Two identical pieces, joined face to face, make the link between an actuator's M6 rod and a lever's 8 mm pin, so 400,000 are needed a year. From the link's front end, where a lock nut with a 14.2 mm flange bears, the pin is 87.5 mm away and square to the joint face, the rod reaches up to 37 mm in, and a knurled nut 12 mm across and 11.4 mm long on the rod must be captive near the front, turned by fingers from either side, and carry the link both ways until the lock nut clamps it. The pair takes 167 N of pull and 149 N of push in salt spray and vibration, and when drawn in it passes between two studs whose inner sides are 17 mm from the rod line.

Half-round channels in two pressed sheets close round the rod, which a single flat strip could not do. Each half is 1.5 mm DC01: the channel is pressed first, then outline, window and eye are cut. The flat lands beside the channel take the laser welds. Reaming and black zinc flake follow welding.

The channel has a 3.25 mm radius for the 6 mm rod. It runs 53 mm, well past the rod's tip, then fades out over 18 mm.

A 12 × 13 mm window starts 7.5 mm from the front. It holds the nut with 0.6 mm of end play and leaves its knurl open to the fingers. The strap in front of it is what the two nuts squeeze. Here the half is 20.5 mm wide, which leaves 3.75 mm beside the window and clears the studs.

Beyond, it narrows to 13 mm. At the 8.1 mm eye, half the pull on 4.9 × 1.5 mm gives 11 MPa.

The model, in FreeCAD:

```python
"""Eye end half."""

import math

import FreeCAD as App
import Part
from FreeCAD import Vector

EYE_T, EYE_L, EYE_W, EYE_CORNER = 1.5, 95.5, 13, 5.5  # two like halves
EYE_HOLE, EYE_AT = 8.1, 87.5  # reamed through both halves for the lever's 8 mm pin
YOKE_W, YOKE_L, YOKE_TAPER, YOKE_CORNER = 20.5, 23, 7, 3
CHANNEL_R, CHANNEL_ROOT, CHANNEL_L, RUN_OUT = 3.25, 1, 53, 18
WINDOW_AT, WINDOW_L, WINDOW_W, WINDOW_CORNER = 7.5, 12, 13, 0.8


def channel(grow):
    """What lies under the eye end's half-round channel and its run-out, grown by so much."""
    radius = CHANNEL_R + grow
    root = CHANNEL_ROOT + EYE_T - grow
    # centre of the root fillet, and where it meets the half-round
    root_z = grow + root
    root_y = math.sqrt((radius + root) ** 2 - root_z**2)
    meet_y = root_y * radius / (radius + root)
    meet_z = root_z * radius / (radius + root)
    # halfway along the root fillet
    half_angle = math.atan2(root_y, root_z) / 2
    mid_y = root_y - root * math.sin(half_angle)
    mid_z = root_z - root * math.cos(half_angle)

    left_root = Vector(0, -root_y, grow)
    left_meet = Vector(0, -meet_y, meet_z)
    right_meet = Vector(0, meet_y, meet_z)
    right_root = Vector(0, root_y, grow)
    base = Part.makePolygon([
        right_root,
        Vector(0, YOKE_W, grow),
        Vector(0, YOKE_W, -2 * CHANNEL_R),
        Vector(0, -YOKE_W, -2 * CHANNEL_R),
        Vector(0, -YOKE_W, grow),
        left_root,
    ])
    profile = Part.Face(Part.Wire([
        Part.Arc(left_root, Vector(0, -mid_y, mid_z), left_meet).toShape(),
        Part.Arc(left_meet, Vector(0, 0, radius), right_meet).toShape(),
        Part.Arc(right_meet, Vector(0, mid_y, mid_z), right_root).toShape(),
        *base.Edges,
    ]))

    along = Vector(CHANNEL_L, 0, 0)
    ridge = profile.extrude(along)
    slope = Vector(RUN_OUT, 0, -CHANNEL_R).normalize() * (RUN_OUT + 2)
    run_out = profile.translated(along).extrude(slope)
    return ridge.fuse(run_out).removeSplitter()


def upright_edges(prism):
    """The edges that run up the height of a prism."""
    return [e for e in prism.Edges if e.BoundBox.ZLength > EYE_T]


window = Part.makeBox(
    WINDOW_L, WINDOW_W, CHANNEL_R + EYE_T, Vector(WINDOW_AT, -WINDOW_W / 2, 0)
)
window = window.makeFillet(WINDOW_CORNER, upright_edges(window))

outline = Part.Face(Part.makePolygon([
    Vector(0, -YOKE_W / 2, 0),
    Vector(YOKE_L, -YOKE_W / 2, 0),
    Vector(YOKE_L + YOKE_TAPER, -EYE_W / 2, 0),
    Vector(EYE_L, -EYE_W / 2, 0),
    Vector(EYE_L, EYE_W / 2, 0),
    Vector(YOKE_L + YOKE_TAPER, EYE_W / 2, 0),
    Vector(YOKE_L, YOKE_W / 2, 0),
    Vector(0, YOKE_W / 2, 0),
    Vector(0, -YOKE_W / 2, 0),
])).extrude(Vector(0, 0, CHANNEL_R + EYE_T))
outline = outline.makeFillet(
    EYE_CORNER, [e for e in upright_edges(outline) if e.CenterOfMass.x > YOKE_CORNER]
)
outline = outline.makeFillet(
    YOKE_CORNER, [e for e in upright_edges(outline) if e.CenterOfMass.x < YOKE_CORNER]
)
outline = outline.cut(window)
outline = outline.cut(
    Part.makeCylinder(EYE_HOLE / 2, CHANNEL_R + EYE_T, Vector(EYE_AT, 0, 0))
)

half = Part.makeBox(EYE_L, YOKE_W, EYE_T, Vector(0, -YOKE_W / 2, 0))
half = half.fuse(channel(EYE_T)).removeSplitter()
half = half.cut(channel(0))
half = half.common(outline).removeSplitter()

result = half
Part.show(result)
```
